The cold air of our cabinet cooler passes through a tubular muffler hanging inside the cabinet. Design one end piece that serves at both ends: 3,000 a year for 1,500 coolers.

The datum is its outer face, on which a brass fitting seats. At one end that is the cooler's outlet, at the other a hose tail. Both have a G 3/8 male thread reaching 13 mm in, with a plain neck for the first 3 mm.

- Shell: aluminium tube, 38 mm outside, edge at 3. It is bored to 34.5 mm for 10 mm, then 34.
- Foam lining: 34 x 22 mm, starts at 12 and must be held there.
- Perforated screen inside the foam: 21 mm bore, with 0.6 mm of end play in all. Keep it centred.

The air arrives at about −16 °C, so the outside sweats. The ends stay in the shell for good.

Each end is a stepped plug with a thread through it, so it is turned and tapped from 6061 bar.

The 38 mm flange, 3 mm thick, stops on the shell's edge and gives the brass fitting a flat seat. Behind it a 34.58 mm plug presses into the 34.5 mm bore. This 0.08 mm interference holds the muffler together without screws. The plug is 9 mm long in a 10 mm socket, so the flange seats, and a 0.5 mm chamfer starts it straight.

The plug's inner face holds the foam. From it a 20.8 mm pilot, 3 mm long, enters the screen. Even with all 0.6 mm of play at one end, the screen stays on it. A 1 mm chamfer helps the screen on.

The G 3/8 thread runs right through, 15 mm, so the 13 mm fittings cannot bottom. Wet aluminium corrodes against brass, and if the piece were bare, the threads that carry the muffler and the hose tail would be eaten away. So it is anodised 10 µm all over, with the sizes above holding after it, and both fittings go in with thread sealant to keep the water out. The threads should still be checked in service.

The part in FreeCAD (millimetres):

```python
"""Muffler end, anodised 10 micron all over; the sizes hold after it."""

import FreeCAD as App
import Part
from FreeCAD import Vector

LEAD_IN = 0.5
SLIP = 0.2
PRESS = 0.08
MUFFLER_D = 38
OUTLET_D = 16.66
END_D, END_FLANGE, END_PLUG, END_L, END_LEAD = 34.5, 3, 12, 15, 1
SCREEN_ID = 21


def boss(d, bottom, top):
    return Part.makeCylinder(d / 2, top - bottom, Vector(0, 0, bottom))


def rims(piece, *circles):
    """The round edges at the given (diameter, height) pairs."""
    return [edge for edge in piece.Edges if isinstance(edge.Curve, Part.Circle) for d, z in circles
            if abs(edge.Curve.Radius - d / 2) < 0.001 and (edge.Curve.Center - Vector(0, 0, z)).Length < 0.001]


end = boss(MUFFLER_D, 0, END_FLANGE)
end = end.fuse(boss(END_D + PRESS, END_FLANGE, END_PLUG))
end = end.fuse(boss(SCREEN_ID - SLIP, END_PLUG, END_L))
end = end.cut(boss(OUTLET_D, 0, END_L)).removeSplitter()
end = end.makeChamfer(LEAD_IN, rims(end, (MUFFLER_D, 0), (END_D + PRESS, END_PLUG)))
end = end.makeChamfer(END_LEAD, rims(end, (SCREEN_ID - SLIP, END_L)))

result = end
Part.show(result)
```
